Under each hollow 80 mm square post of a robot frame, something must join the post to a levelling foot with an M16 stem. The post's end face is 80 mm above the floor and has four M8 threads, 24 mm deep, at 20 mm either side of its centre both ways; the stem stands on that centre, may rise into the post, and is locked from below by a nut 14.8 mm high on a 3 mm washer of 30 mm diameter, while the foot's own hexagon reaches 32 mm above the floor. The foot must screw in or out by 10 mm to level the frame, and on a bad floor two feet may carry all 138 kg, about 680 N each; 120 are needed a year.

Height is what's scarce here. Between the post at 80 mm and the foot's hexagon at 32 mm there are 48 mm, and nut and washer take 17.8. A 16 mm plate leaves 14 mm for screwing the foot in, more than the 10 asked, and still gives the M16 thread a full diameter of length. For 680 N that is ample.

I mill it from 6061 plate, 80 mm square with 3 mm corners to follow the post. The centre hole is tapped M16, so turning the stem sets the height and the nut locks it.

Four 9 mm holes on the 40 mm square take M8 x 25 button-head screws, with heads 14 mm wide and 4.4 mm high. Their heads sink into counterbores 15 mm wide and 5 mm deep on the underside. That leaves 11 mm of plate under each head, and the counterbores stay 5.8 mm outside the washer's edge.

The model, in CadQuery:

```python
"""Foot plate, drawn upside down: z = 0 lies against the post, and the counterbores open at z = 16, the underside in use."""

import cadquery as cq

PROFILE = 80
GRID = 40
PROFILE_R = 3
POST_SCREW = 8
FOOT_PLATE_T = 16
FOOT_STEM = 16
FOOT_CBORE_D, FOOT_CBORE = 15, 5
CLEAR = {3: 3.4, 4: 4.5, 5: 5.5, 6: 6.6, 8: 9, 12: 13.5}

plate = (
    cq.Workplane("XY")
    .box(PROFILE, PROFILE, FOOT_PLATE_T, centered=(True, True, False))
    .edges("|Z")
    .fillet(PROFILE_R)
    .faces(">Z")
    .workplane()
    .hole(FOOT_STEM)
    .faces(">Z")
    .workplane()
    .rarray(GRID, GRID, 2, 2)
    .cboreHole(CLEAR[POST_SCREW], FOOT_CBORE_D, FOOT_CBORE)
)

result = plate
```
